The moving half of a drone arm's hinge holds the arm's tube and locks in two positions. Origin at the pivot's middle; x along the arm, z up when open.

- Tube: 16 mm outside, axis at z 3.5, end at x 9. Three 2.2 mm wires run through it and over the pivot.
- Fixed block: a 14 mm channel between 4.5 mm cheeks, with a 3.96 mm pin. Its two stop faces lie 4.5 mm from the pivot, one in front and one below.
- The arm swings 90°, from 5° above level downward. Its motor is 225 mm out.
- Lock bar: 4 mm diameter, sprung outward with 9 to 14 N, sliding level 7 mm above the pivot. It should seat about 12 mm inboard with the arm open, without play, and 9 mm inboard when folded.
- Load: 10 N m, up or down.
- Outdoor use, 3,000 folds; 800 a year.

Play at the lock grows about nineteenfold at the motor, 225 mm out, so the open notch has a lower wall sloping 5°. The spring drives the bar along it until the shoulder is tight on the block. A second notch with a hook holds the folded arm.

The barrel and bore are turned from 6061-T6 bar, and the ears, flange and notches milled after. The ears are 13.8 mm over their outsides and 3.3 mm thick each. At 10 N m the pin presses each with 500 N, or 38 MPa. The 7.2 mm between them is the way for the wires, which enter the tube through a 12 mm bore.

The flange is round above and has a square heel at z −9, which meets the lower stop when folded. The 16.1 mm bore takes 18 mm of tube and leaves 0.05 mm a side for epoxy. A cross bolt, seated on flats 18 mm apart, is the second hold.

CAD program (FreeCAD, mm):

```python
"""Arm socket."""

import FreeCAD as App
import Part
from FreeCAD import Vector
from math import copysign, cos, radians, sin, sqrt, tan

CLOSE = {2.5: 2.7, 3: 3.2}  # ISO 273 fine, where a screw also locates
BREAK = 0.3  # edge break and lead-in chamfer
SOCKET_BORE = 16.1
PIVOT_D = 4
DIHEDRAL, FOLD = 5, 90
SHOULDER = 4.5  # pivot to the stop faces
BAR_X = -9
BAR_Z = 7
BAR_D = 4
WEDGE, LOCK_SEAT = 5, 3  # in flight the bar wedges this far short of its slot's end; the rest takes up play and wear
TUBE_Z = 3.5  # tube axis above the pivot
SOCKET_FLOOR, SOCKET_MOUTH, SOCKET_BOLT_X = 9, 27, 16
BARREL_D, RIM_D, RIM_L, FLANGE_D, FLANGE_L, BARREL_RAMP = 18.8, 20, 1.5, 20.5, 3, 1.3
HEEL_Z, HEEL_R = -9, 1.5  # the flange's square side, which stops the folded arm
BOLT_FLATS, FLAT_L, FLAT_R = 18, 6, 3.1  # seats of the cross bolt's head and nut
SLIT_X, SLIT_W = (9.5, 22), 3
WIRE_BORE = 12
EAR_BLANK_D = 34
EAR_GAP = 7.2
EAR_W = 13.8
EAR_TOP, LIP_X = 12, -14
CAM_R, CAM_ARC, HOOK_PLAY, NOTCH_PLAY = 15.5, (150, 236), 0.1, 0.3

ORIGIN, X, Y, Z = Vector(0, 0, 0), Vector(1, 0, 0), Vector(0, 1, 0), Vector(0, 0, 1)


def turned_by(angle, x, y):
    return x * cos(radians(angle)) - y * sin(radians(angle)), x * sin(radians(angle)) + y * cos(radians(angle))


def outline(*corners, z=0):
    """A level polygon of corners (x, y) at height z."""
    points = [Vector(x, y, z) for x, y in corners]
    return Part.Face(Part.makePolygon(points + points[:1]))


def wedge_z(x):
    """The flight notch's lower wall, which the bar touches at its seat."""
    return BAR_Z - BAR_D / 2 / cos(radians(WEDGE)) + (x - BAR_X + LOCK_SEAT) * tan(radians(WEDGE))


def ear_blank():
    """Seen from the side: the upper lip, the notch that locks the arm for flight, the cam, and the hook that locks it folded.
    The notch is a self-locking wedge: the spring drives the bar up it until the socket's shoulder is tight against the block."""
    def at(x, z):
        return Vector(x, -EAR_W / 2, z)

    half, end, upper = BAR_D / 2 + HOOK_PLAY, BAR_X + NOTCH_PLAY, BAR_Z + BAR_D / 2 + NOTCH_PLAY
    folded, lower, mouth = turned_by(FOLD, end, BAR_Z), wedge_z(end), -sqrt(CAM_R ** 2 - wedge_z(-CAM_R) ** 2)
    wall = folded[0] - half
    cam_top, hook, heel = (mouth, wedge_z(mouth)), (wall, -sqrt(CAM_R ** 2 - wall ** 2)), (folded[0], folded[1] + half)
    root = [turned_by(DIHEDRAL, SHOULDER, z) for z in (HEEL_Z, TUBE_Z + FLANGE_D / 2)]
    corners = [heel, *root, (LIP_X, EAR_TOP), (LIP_X, upper), (end, upper)]
    edges = [Part.LineSegment(at(*a), at(*b)).toShape() for a, b in zip(corners, corners[1:])]
    edges += [
        Part.Arc(at(end, upper), at(end + (upper - lower) / 2, (upper + lower) / 2), at(end, lower)).toShape(),
        Part.LineSegment(at(end, lower), at(*cam_top)).toShape(),
        Part.Arc(at(*cam_top), at(-CAM_R, 0), at(*hook)).toShape(),
        Part.LineSegment(at(*hook), at(wall, folded[1])).toShape(),
        Part.Arc(at(wall, folded[1]), at(folded[0] - half * sqrt(0.5), folded[1] + half * sqrt(0.5)), at(*heel)).toShape(),
    ]
    blank = Part.Face(Part.Wire(edges)).extrude(Y * EAR_W)
    for (x, z), radius in ((hook, 0.5), ((LIP_X, EAR_TOP), 1.5), (cam_top, 0.5)):
        blank = blank.makeFillet(radius, [e for e in blank.Edges if e.CenterOfMass.distanceToPoint(Vector(x, 0, z)) < 1e-3])
    return blank.rotated(ORIGIN, Y, DIHEDRAL)


def flange():
    """Seen along the arm: round above, with a square heel below."""
    r = FLANGE_D / 2
    left, right = Vector(SHOULDER, -r, TUBE_Z), Vector(SHOULDER, r, TUBE_Z)
    square = Part.makePolygon([left, Vector(SHOULDER, -r, HEEL_Z), Vector(SHOULDER, r, HEEL_Z), right])
    arc = Part.Arc(right, Vector(SHOULDER, 0, TUBE_Z + r), left).toShape()
    solid = Part.Face(Part.Wire(square.Edges + [arc])).extrude(X * FLANGE_L)
    heel = [e for e in solid.Edges
            if abs(e.CenterOfMass.z - HEEL_Z) < 1e-3 and abs(abs(e.CenterOfMass.y) - r) < 1e-3]
    return solid.makeFillet(HEEL_R, heel)


def bolt_flats():
    """Seen from the side: what the cutter takes off the barrel above and below."""
    length, height = FLAT_L + 2 * FLAT_R, 4 * FLAT_R
    cutters = []
    for side in (-1, 1):
        z = TUBE_Z + side * (BOLT_FLATS / 2 + 2 * FLAT_R)
        box = Part.makeBox(length, 2 * FLANGE_D, height, Vector(SOCKET_BOLT_X - length / 2, -FLANGE_D, z - height / 2))
        cutters.append(box.makeFillet(FLAT_R, [e for e in box.Edges if e.Length > 2 * FLANGE_D - 1e-3]))
    return cutters


def slit():
    r = SLIT_W / 2
    start, end, low, high = SLIT_X[0] + r, SLIT_X[1] - r, TUBE_Z - r, TUBE_Z + r
    a, b, c, d = [Vector(x, -FLANGE_D, z) for x, z in ((start, low), (end, low), (end, high), (start, high))]
    wire = Part.Wire([
        Part.LineSegment(a, b).toShape(),
        Part.Arc(b, Vector(SLIT_X[1], -FLANGE_D, TUBE_Z), c).toShape(),
        Part.LineSegment(c, d).toShape(),
        Part.Arc(d, Vector(SLIT_X[0], -FLANGE_D, TUBE_Z), a).toShape(),
    ])
    return Part.Face(wire).extrude(Y * (2 * FLANGE_D))


def barrel_profile():
    """Corners (x, radius) of the socket's outside, from its mouth to its flange."""
    rim, flange_end = SOCKET_MOUTH - RIM_L, SHOULDER + FLANGE_L
    return [(SOCKET_MOUTH, RIM_D / 2 - BREAK), (SOCKET_MOUTH - BREAK, RIM_D / 2), (rim, RIM_D / 2), (rim - BARREL_RAMP, BARREL_D / 2),
            (flange_end + BARREL_RAMP, BARREL_D / 2), (flange_end, FLANGE_D / 2 - BREAK)]


def socket_bore_profile():
    return [(SOCKET_MOUTH, SOCKET_BORE / 2 + 0.5), (SOCKET_MOUTH - 0.5, SOCKET_BORE / 2), (SOCKET_FLOOR, SOCKET_BORE / 2), (SOCKET_FLOOR, WIRE_BORE / 2), (SHOULDER, WIRE_BORE / 2)]


axis = Vector(0, 0, TUBE_Z)
gap = Part.makeBox(2 * EAR_BLANK_D, EAR_GAP, 2 * EAR_BLANK_D, Vector(-EAR_BLANK_D, -EAR_GAP / 2, -EAR_BLANK_D))
socket = ear_blank().cut(gap)
socket = socket.fuse(flange()).removeSplitter()
barrel = outline(*barrel_profile(), (SHOULDER + FLANGE_L, 0), (SOCKET_MOUTH, 0), z=TUBE_Z).revolve(axis, X, 360)
socket = socket.fuse(barrel).removeSplitter()
bore = outline(*socket_bore_profile(), (SHOULDER, 0), (SOCKET_MOUTH, 0), z=TUBE_Z).revolve(axis, X, 360)
socket = socket.cut(bore)

for y in (-EAR_W / 2, EAR_W / 2):
    lead_in = outline((CAM_R - BREAK, y), (CAM_R + BREAK, y), (CAM_R + BREAK, y - copysign(2 * BREAK, y)))
    lead_in = lead_in.rotated(ORIGIN, Y, -CAM_ARC[1])
    socket = socket.cut(lead_in.revolve(ORIGIN, Y, CAM_ARC[1] - CAM_ARC[0]))

socket = socket.cut(Part.makeCylinder(PIVOT_D / 2, EAR_W, Vector(0, -EAR_W / 2, 0), Y))
for side in (-1, 1):
    sink_r = PIVOT_D / 2 + BREAK
    socket = socket.cut(Part.makeCone(sink_r, 0, sink_r, Vector(0, side * EAR_W / 2, 0), Y * -side))

for cutter in bolt_flats():
    socket = socket.cut(cutter)
socket = socket.cut(slit())
socket = socket.cut(Part.makeCylinder(CLOSE[2.5] / 2, FLANGE_D, Vector(SOCKET_BOLT_X, 0, TUBE_Z - FLANGE_D / 2), Z))

result = socket.removeSplitter()
Part.show(result)
```
